Background: a robot stand has an aluminium truss that can be pinned in and out on site. Each end of its four corner tubes needs a socket for a conical coupler.

Measured along the tube's axis from the truss's end face:
- The coupler's cone is Ø36 at the end face and Ø28 at 38 mm.
- The coupler has a cross hole, Ø11.3 at the axis, centred at 24.85 mm, with a taper of 1:20.
- A steel pin of the same taper, Ø11 at the axis, goes across both parts. Tightening it must pull the cone home.
- The corner tube is 6061, Ø50 × 2, and is permanently joined to the socket.

The joint carries 1 kN of pull or push and 0.5 kN sideways. It is taken apart often, indoors. Nothing may stand outside the tube's Ø50 except the pin and its nut. 800 are needed a year.

The pin has to wedge the cone inwards, so the two cross holes must not line up. With the cone seated, the pin bears on the far wall of the coupler's hole, at 30.5 mm, and must meet the near wall of this one at 19.5 mm. A hole of Ø11.3 centred at 25.15 mm does that.

The socket is turned from thick 6061-T6 tube, which welds to the corner tube. Its outside is Ø50, flush with the tube. The bore follows the cone from Ø36 to Ø28, leaving 7 mm of wall at the mouth and over 9 mm beside the pin.

The body is 45 mm long, so the weld lies 7 mm beyond the cone and 14 mm from the pin hole. Behind it a tail of Ø45.5, 8 mm long, slips into the tube's Ø46 bore and centres it for welding. A 1 mm chamfer makes room for the bead. Powder coating follows, with the bore and the pin hole masked: 0.08 mm of coat in the cone would hold the coupler 0.8 mm out, and the pin would jam short of its place.

CAD program (OpenSCAD, mm):

```openscad
// Coupler sleeve.

$fn = 96;

LEAD = 0.5;  // lead-in chamfers
WELD_PLAY = 0.5;
CHORD = [50, 2];
SLEEVE = 45;
SLEEVE_TAIL = 8;
CONE = [36, 28, 38];
CROSS_PIN = 11;
CROSS_PIN_Z = 25;
PIN_TAPER = 1 / 20;
PIN_DRAW = 0.3;

// The half section, from [radius, z] points; Z = 0 is the truss's end.
module sleeve_profile() {
    r = CHORD[0] / 2;
    tail = (CHORD[0] - WELD_PLAY) / 2 - CHORD[1];
    end = SLEEVE + SLEEVE_TAIL;
    polygon([
        // outside, upward
        [r - LEAD, 0],
        [r, LEAD],
        [r, SLEEVE - 1],
        [r - 1, SLEEVE],
        [tail, SLEEVE],
        [tail, end - 1],
        [tail - 1, end],
        // inside, downward
        [CONE[1] / 2, end],
        [CONE[1] / 2, CONE[2]],
        [CONE[0] / 2, 0]
    ]);
}

// The cross hole, which looks toward the pin's thick end at +X; d is its diameter at the tube's axis.
module cut_taper() {
    d = CROSS_PIN + PIN_DRAW;
    translate([0, 0, CROSS_PIN_Z + PIN_DRAW / 2])
        rotate([0, 90, 0])
            cylinder(
                h = 2 * CHORD[0],
                r1 = (d - PIN_TAPER * CHORD[0]) / 2,
                r2 = (d + PIN_TAPER * CHORD[0]) / 2,
                center = true
            );
}

difference() {
    rotate_extrude() sleeve_profile();
    cut_taper();
}
```
